We need the outer shell of an insulated trough that a gas grill hangs in. Datum: x from the grill's middle, y from the counter's front edge, z from the counter's top.

- Frame: mild steel, powder coated after welding. Two cross members with inner faces at x = ±413.6, from z = −55 to −15; a front rail with its top at z = −227.
- Flat plates, made separately, close the trough at y = 36 and 596.
- Inside hangs a heat shield 773 wide, its underside at z = −200. It needs 25 mm of ceramic fibre beside and below it.
- The grill, up to 600 N with food, bears on two strips of tape 530 long and 3 thick, which lie on the shell at z = 0, at x = ±396. Its rim has slots for 4.2 tapping screws there, at y = 295 and 345.
- The counter's opening is 833 wide, and mustn't touch the shell.

The shell reaches about 90 °C. Rain gets in, and mustn't drip on a gas cylinder 310 across, below x = 0, y = 400. Yearly need: 300.

At 90 °C coated steel is enough, so this is 1.2 mm S235, laser cut, bent four times and welded into the frame before coating.

The trough is 827.2 mm wide outside, so it meets both cross members for welding and stays 3 mm from the counter on each side. It is 227 mm high and stands on the front rail. It is 560 mm long, with open ends for the closing plates.

Inward flanges, 25 mm wide, cover the fibre's top edges and carry the grill. They leave 777 mm between them, so the 773 mm shield drops through. Each carries 300 N over 530 mm, 17.6 mm from the wall: 300 / 530 × 17.6 / (1.2² / 6) = 42 MPa. Four 3.3 mm pilot holes take the rim's screws.

Four 10 mm drains at x = ±250, y = 96 and 536 let out the water that comes through the fibre. The nearest is 285 mm from the cylinder's axis, so its edge is about 125 mm clear of the cylinder.

The model, in OpenSCAD:

```openscad
/*
Jacket shell. Its flanges cover the blankets and carry the grill.

Here z = 0 is the top of the tape on the flanges, 3 mm above the counter's top.
*/

$fn = 96;

SKIN = 1.2;
GRILL_X = 578;
BAY_W = 774;
BAY_L = GRILL_X - BAY_W / 2;
BAY_RIGHT = GRILL_X + BAY_W / 2;
RECESS = 20;
BOARD_T = 15;
PLAY = 1;
DOOR_POST = 25;
PACK = 1.6;
FRAME_L = BAY_L - PACK - DOOR_POST;
FRAME_R = BAY_RIGHT + PACK + DOOR_POST;
PILOT_42 = 3.3;
FRAME_Y = RECESS + BOARD_T;
SHIELD_Z = -203;
SHIELD_Y = 570;
BLANKET = 25;
LAG_T = 3;
JACKET_DRAIN = 10;
JACKET_DRAINS = [500, 440];  // water leaves the shell's floor, clear of the cylinder
JACKET_W = FRAME_R - FRAME_L;
JACKET_Y = SHIELD_Y + PLAY + BLANKET + SKIN;
JACKET_Z = SHIELD_Z - PLAY - BLANKET - SKIN;
JACKET_L = JACKET_Y - FRAME_Y - 2 * SKIN;
BOX_W = 758;
TRIM_W = 34;
SPIT_Y = 320;
HOLD_X = (BOX_W + TRIM_W) / 2;
HOLD_Y = [SPIT_Y - 25, SPIT_Y + 25];

JACKET_MID = (FRAME_Y + JACKET_Y) / 2;
HOLDS = [for (s = [-1, 1], y = HOLD_Y) [s * HOLD_X, y]];

EPS = 0.01;

// section of the tube in x and z, inset from its outer faces
module section(inset) {
    r = 2 * SKIN - inset;
    offset(r = r)
        translate([-JACKET_W / 2 + 2 * SKIN, JACKET_Z + 2 * SKIN])
            square([JACKET_W - 4 * SKIN, -LAG_T - JACKET_Z - 4 * SKIN]);
}

// a tube with rounded bends, opened at the top between the two flanges
module shell() {
    translate([0, JACKET_MID, 0])
        rotate([90, 0, 0])
            linear_extrude(height = JACKET_L, center = true)
                difference() {
                    section(0);
                    section(SKIN);
                }
}

module opening() {
    translate([0, JACKET_MID, -LAG_T])
        cube([JACKET_W - 2 * BLANKET, 2 * JACKET_L, 4 * SKIN], center = true);
}

module hold_holes() {
    for (p = HOLDS)
        translate([p[0], p[1], -LAG_T - 2 * SKIN])
            cylinder(d = PILOT_42, h = 2 * SKIN + EPS);
}

module drains() {
    for (sx = [-1, 1], sy = [-1, 1])
        translate([
            sx * JACKET_DRAINS[0] / 2,
            JACKET_MID + sy * JACKET_DRAINS[1] / 2,
            JACKET_Z - SKIN
        ])
            cylinder(d = JACKET_DRAIN, h = 2 * SKIN + EPS);
}

difference() {
    shell();
    opening();
    hold_holes();
    drains();
}
```
